- Magnetic core that holds the winding of a two-pole induction motor: three-phase, 220 V, 400 Hz, 0.87 N m.
- Datum: a shoulder in the aluminium motor housing, where its bore narrows to 61 mm. In front of it the bore is 62 mm, JS7. The housing can reach 120 °C, and the core must not turn or slide in it.
- The rotor is 31.4 mm across and lies from 0 to 105 mm in front of the shoulder. It needs 0.3 mm of air all round.
- Each phase has 48 turns of five 0.56 mm strands, put in from the bore over paper insulation.
- Flux per pole: 127 V / (4.44 x 400 Hz x 48 x 0.95) = 1.6 mWb.
- Yearly need: 3,000.

At 400 Hz solid iron would overheat from eddy currents, so the core is a stack of 0.35 mm sheets of M270-35A. It takes 300 sheets for 105 mm, or 900,000 a year, which pays for a stamping die.

Eighteen slots give each phase three per pole. The teeth between them have parallel sides 2 mm apart, so no part of a tooth is a bottleneck. The gap carries 1.6 mWb / (32 x 105 mm²) = 0.48 T, and the teeth 0.48 x 5.6 / 2 = 1.3 T. Half the flux returns through the 5 mm of iron behind the slots: 0.8 mWb / (5 x 105 mm²) = 1.5 T.

Each slot has 45 mm² for 20 mm² of copper, which leaves room for paper and for the gaps between wires. The mouth is 1.8 mm wide, enough for two enamelled strands abreast.

The outside is ground to 62.09 mm and shrunk in. At 120 °C the housing outgrows it by 62 x 11e-6 x 100 = 0.07 mm, so a nominal pair keeps 0.02 mm. The loosest pair keeps almost none and needs a test.

The part in CadQuery (millimetres):

```python
"""Stator core."""

from math import cos, radians, sin, tan
import cadquery as cq

STATOR_FIT = 0.09  # still grips when the aluminium has grown at 120 C
STATOR_D = 62
STACK = 105
STATOR_BORE = 32
SLOTS, TOOTH_W, SLOT_MOUTH, SLOT_FROM, SLOT_TO = 18, 2, 1.8, 16.7, 26
SLOT_LEAN = 180 / SLOTS
SLOT_CENTRE = (SLOT_TO + TOOTH_W / 2) / (1 + sin(radians(SLOT_LEAN)))  # of the slot's round floor


def polar(r, angle):
    return r * cos(radians(angle)), r * sin(radians(angle))


def slot_section(start):
    """One stator slot between parallel teeth, along +x from start to its round floor."""
    lean = radians(SLOT_LEAN)
    x, y = polar(SLOT_TO - SLOT_CENTRE, 90 + SLOT_LEAN)
    mouth = start * tan(lean) - TOOTH_W / 2 / cos(lean)
    return (
        cq.Workplane("XY")
        .moveTo(start, -mouth)
        .lineTo(SLOT_CENTRE + x, -y)
        .threePointArc((SLOT_TO, 0), (SLOT_CENTRE + x, y))
        .lineTo(start, mouth)
        .close()
    )


slot = slot_section(SLOT_FROM).extrude(STACK).union(
    cq.Workplane("XY").center(STATOR_BORE / 2, 0).rect(3, SLOT_MOUTH).extrude(STACK)
)
slots = (
    cq.Workplane("XY")
    .polarArray(0, 0, 360, SLOTS)
    .eachpoint(lambda loc: slot.val().moved(loc))
)

core = (
    cq.Workplane("XY")
    .circle((STATOR_D + STATOR_FIT) / 2)
    .circle(STATOR_BORE / 2)
    .extrude(STACK)
    .cut(slots)
)

result = core
```
